- Links the end of a front kingpin to a suspension eye, so that the wheel can rise and fall. Each vehicle has four, so 1,600 a year.
- Kingpin: a flat shoulder, then an M12 thread 21 mm long, with a lock nut 14.4 mm high and 18 mm across flats.
- Eye: 50 mm wide and 32 mm across, on an M10 bolt that crosses the kingpin's axis 40 mm from the shoulder. The bolt clamps the eye's inner tube; the rubber round it does the turning.
- Worst load, a laden wheel on a kerb: 2.8 kN along the kingpin and 2 kN across it, square to the bolt.
- Mud, water and fertiliser under the vehicle.

The eye needs a leg on each side and the kingpin a flat back between them, which is a piece of channel. I saw 40 mm from a 60 x 55 x 5 mm section in S355. It is 50 mm wide inside, so the bolt clamps the legs onto the eye without bending them.

The nut sits inside, on the 5 mm back. With the bolt 40 mm from the shoulder, 3 mm remains between the thread's end and the eye.

The back is weakest beside its 12.5 mm hole, where 27.5 mm of width is left. Taken as built in at the legs, 2.8 kN x 55 / 8 gives about 170 MPa, half the yield of 355. The sideways load twists the full 40 mm width at about 130 MPa in shear. Both at once make about 280 MPa, still below yield.

The legs run 15 mm past the centre of the 10.5 mm bolt hole. Drilling, tumbling and zinc plating finish it; a forging would need a die for no gain.

The model, in CadQuery:

```python
"""Clevis."""

import cadquery as cq

M10_HOLE = 10.5
HANGER, HANGER_LONG, HANGER_PIN = (60, 55, 5), 40, 40  # channel; the pin's height over its back


def make_hanger():
    """A length of channel, its back on z = 0 and its pin along y."""
    w, h, t = HANGER
    pin = cq.Workplane("XZ").center(0, HANGER_PIN).circle(M10_HOLE / 2).extrude(w, both=True)
    return (
        cq.Workplane("XY")
        .box(HANGER_LONG, w, h, centered=(True, True, False))
        .cut(
            cq.Workplane("XY", origin=(0, 0, t))
            .box(HANGER_LONG, w - 2 * t, h - t, centered=(True, True, False))
        )
        .cut(pin)
    )


result = make_hanger().cut(cq.Workplane("XY").circle(12.5 / 2).extrude(10, both=True))
```
